- Purpose: the live end of an overhead-line insulator. It passes the conductor clamp's pull into a glass-fibre rod.
- Datum: centre of the coupling hole, distances towards the rod.
- Clamp side: a forked fitting with a 16 mm pin, a gap of at least 18 mm and a floor 26 mm from the pin, on the side away from the rod. Its ears reach 21 mm towards the rod. IEC 60471 size 16 fixes a 14 mm thickness and an 18 mm hole here.
- Rod side: a 17 mm rod on the axis, with its square-cut end, chamfered by 1 mm, at 34 mm. No cut or sharp edge may harm its fibres.
- A rubber cover, 36 mm across at most, is moulded over the open end from 71 mm onwards and must keep water out. The steel stops by 100 mm.
- Tension only: 70 kN for one minute, 35 kN lasting without yield.
- Weather: industrial air, 30 years.
- Quantity: 100,000 a year.

Thickness and hole are given, so the eye's diameter is the first choice. At 45 mm it reaches 24.5 mm with all the pin play taken up, short of the fork's floor at 26 mm. About 355 mm² remains beside the hole, which gives 197 MPa at 70 kN. Normalised C45 takes that, and the hole's edges are rounded by 2 mm.

A flat drop forging suits the shape: the dies part through the eye's middle plane, and the rim has 7 degrees of draft. The barrel end rounds down into the neck, so it clears the fork's ears under pull.

The 28 mm barrel is turned, drilled 17.5 mm and crimped on the rod over 53 mm, a mean shear of 25 MPa at full load. That grip needs pull tests. The crimp stops 5 mm before the mouth, where the bore bells out to 20 mm to spare the fibres and take rubber. A rounded bead outside gives the rubber a hold. The part is galvanised, except in the bore.

The model, in CadQuery:

```python
"""Tongue."""

from math import cos, radians, sin, tan
import cadquery as cq

HOLE_D = 18  # takes the 16 mm pin of IEC 60471
BARREL_D = 28
MOUTH = 98
GRIP = 64  # rod in the barrel; its tail stays unsqueezed behind the crimp and keys it
SEAT = MOUTH - GRIP
BORE_D, BORE_POINT = 17.5, 140  # as drilled, before crimping
BELL_D, BELL_L = 20, 5  # the bell mouth leads the rod in, spares its fibres and fills with rubber
BEAD_D, BEAD_L, BEAD_RAMP, BEAD_R = 29, 3, 1, 2  # rounds the mouth and keys the rubber
JAWS, CRIMP_DEPTH, CRIMP_FROM = 8, 0.5, 40  # flats that the crimping jaws leave
CRIMP_TO = MOUTH - BELL_L
ROD_D, ROD_CHAMFER = 17, 1
SQUEEZE = 0.2  # on the diameter; the jaws close to a set pressure, proved by pull tests
EYE_D, TONGUE_T, EYE_EDGE_R, EYE_MOUTH_R = 45, 14, 3, 2
NECK_W, NECK_R, NECK_BLEND_R = 24, 25, 6
SHOULDER, NOSE, NOSE_D = 35, 20, 12  # the barrel rounds off into the neck
EYE_DRAFT = 7
BORE_SLOPE = tan(radians(90 - BORE_POINT / 2))
BORE_TIP = SEAT - (ROD_D / 2 - ROD_CHAMFER) * BORE_SLOPE


def barrel(start):
    """The solid barrel along +x, with the bead at its mouth."""
    return (
        cq.Workplane("XY")
        .moveTo(start, 0)
        .lineTo(MOUTH, 0)
        .lineTo(MOUTH, BEAD_D / 2 - BEAD_R)
        .tangentArcPoint((MOUTH - BEAD_R, BEAD_D / 2), relative=False)
        .lineTo(MOUTH - BEAD_L, BEAD_D / 2)
        .lineTo(MOUTH - BEAD_L - BEAD_RAMP, BARREL_D / 2)
        .lineTo(start, BARREL_D / 2)
        .close()
        .revolve(360, (0, 0), (1, 0))
    )


def jaw_marks():
    """What the straight crimping jaws press in."""
    length = CRIMP_TO - CRIMP_FROM
    corner_r = (BARREL_D / 2 - CRIMP_DEPTH) / cos(radians(180 / JAWS))
    angles = [radians((i + 0.5) * 360 / JAWS) for i in range(JAWS)]
    core = (
        cq.Workplane("YZ", origin=(CRIMP_FROM, 0, 0))
        .polyline([(corner_r * cos(a), corner_r * sin(a)) for a in angles])
        .close()
        .extrude(length)
    )
    return cq.Workplane("YZ", origin=(CRIMP_FROM, 0, 0)).circle(BEAD_D / 2).extrude(length).cut(core)


def bore(crimped):
    """The blind bore with its bell mouth. The rod seats in its cone; the wall closes only under the jaws."""
    drilled = BORE_D / 2
    wall = (ROD_D - SQUEEZE) / 2 if crimped else drilled
    return (
        cq.Workplane("XY")
        .polyline([(BORE_TIP, 0), (MOUTH, 0), (MOUTH, BELL_D / 2), (CRIMP_TO, wall), (CRIMP_FROM, wall),
                   (BORE_TIP + drilled * BORE_SLOPE, drilled)])
        .close()
        .revolve(360, (0, 0), (1, 0))
    )


def tongue_body():
    """A flat eye with a drafted, rounded rim, whose neck blends into the barrel."""
    side = (
        cq.Sketch()
        .circle(EYE_D / 2)
        .push([(SHOULDER / 2, 0)])
        .rect(SHOULDER, NECK_W)
        .reset()
        .clean()
        .vertices("<X")
        .fillet(NECK_R)
        .reset()
    )
    eye = (
        cq.Workplane("XZ")
        .placeSketch(side)
        .extrude(TONGUE_T / 2, taper=EYE_DRAFT)
        .faces("<Y")
        .edges("not >X")
        .fillet(EYE_EDGE_R)
    )
    eye = eye.union(eye.mirror("XZ"))
    nose = (
        cq.Workplane("XY")
        .moveTo(NOSE, NOSE_D / 2)
        .lineTo(NOSE, 0)
        .lineTo(CRIMP_FROM, 0)
        .lineTo(CRIMP_FROM, BARREL_D / 2)
        .lineTo(SHOULDER, BARREL_D / 2)
        .tangentArcPoint((NOSE, NOSE_D / 2), relative=False)
        .close()
        .revolve(360, (0, 0), (1, 0))
    )
    # the seam where the nose comes out of the neck
    seam = cq.selectors.BoxSelector(
        (NOSE, -BARREL_D, -BARREL_D), (SHOULDER - 1, BARREL_D, BARREL_D), boundingbox=True
    )
    return (
        eye.union(nose)
        .edges(seam)
        .fillet(NECK_BLEND_R)
        .union(barrel(CRIMP_FROM))
        .cut(cq.Workplane("XZ").circle(HOLE_D / 2).extrude(TONGUE_T, both=True))
        .edges("%CIRCLE")
        .filter(lambda e: abs(e.radius() - HOLE_D / 2) < 1e-3 and abs(e.Center().x) < 1e-3)
        .fillet(EYE_MOUTH_R)
    )


crimped = True

tongue = tongue_body().cut(bore(crimped))
if crimped:
    tongue = tongue.cut(jaw_marks())

result = tongue
```
